Each of our quadcopters has two folding control antennas, so we need 24,000 of these rods a year. The rod protects a thin 2.4 GHz antenna and holds it straight.

Measure from the hinge's axis along the rod. The hinge's socket has a round bore of 3.9 mm, from a shoulder at 10 mm to its mouth at 19.5 mm. The antenna comes in through the shoulder on a 1.1 mm lead. Its thickest part is 2.1 mm across, and its tip lies at 98 mm. The tip must be covered, though the end may stay open.

The rod must let radio waves through. In a tumble or in a buyer's hands it should give and spring back: allow for 1 N sideways at the tip. Flights are at −10 to 40 °C.

Nothing about the rod changes along its length, so it needs no mould: it's sawn from extruded nylon tube. PA6 lets radio through, where metal or carbon would shield the antenna, and it bends a long way before it breaks.

The tube is 3.8 mm outside, which leaves 0.1 mm in the socket for glue. A wall of 0.8 mm gives a 2.2 mm bore, just enough for the antenna's 2.1 mm. It runs from the shoulder at 10 mm to 100 mm, so it's 90 mm long and covers the tip by 2 mm.

With 1 N at the tip, the lever to the socket's mouth is 80.5 mm. The section's second moment is 9.1 mm⁴, so the stress is 80.5 × 1.9 / 9.1 = 17 MPa. Nylon that has taken up moisture from the air has a modulus of about 1,000 MPa, so the tip gives by 80.5³ / (3 × 1,000 × 9.1) = 19 mm and comes back. Dry nylon is about three times as stiff, and gives by about 6 mm.

CAD program (build123d, mm):

```python
"""Antenna rod."""

from math import radians, tan
from build123d import *

CUT = Mode.SUBTRACT
DRAFT = 1.0
ROD_D = 3.8
ROD_WALL = 0.8
ROD_FROM = 10
ROD_TO = 100


def posts(spots, d, start, end, draft=DRAFT, plane=Plane.XY, mode=Mode.ADD):
    """Round bosses or pins of true size at start."""
    r, tip = d / 2, d / 2 - abs(end - start) * tan(radians(draft))
    seats = [Plane(plane.from_local_coords((u, v, start)), z_dir=plane.z_dir * (1 if end > start else -1)) for u, v in spots]
    return add([Solid.make_cone(r, tip, abs(end - start), at) if draft else Solid.make_cylinder(r, abs(end - start), at) for at in seats], mode=mode)


def holes(spots, d, start, end, plane=Plane.XY, draft=0):
    return posts(spots, d, start, end, draft, plane, CUT)


def ring(bore, d, start, end):
    with BuildPart() as part:
        posts([(0, 0)], d, start, end, 0)
        holes([(0, 0)], bore, start, end)
    return part.part


with BuildPart() as rod:
    add(ring(ROD_D - 2 * ROD_WALL, ROD_D, ROD_FROM, ROD_TO))

result = rod.part
```
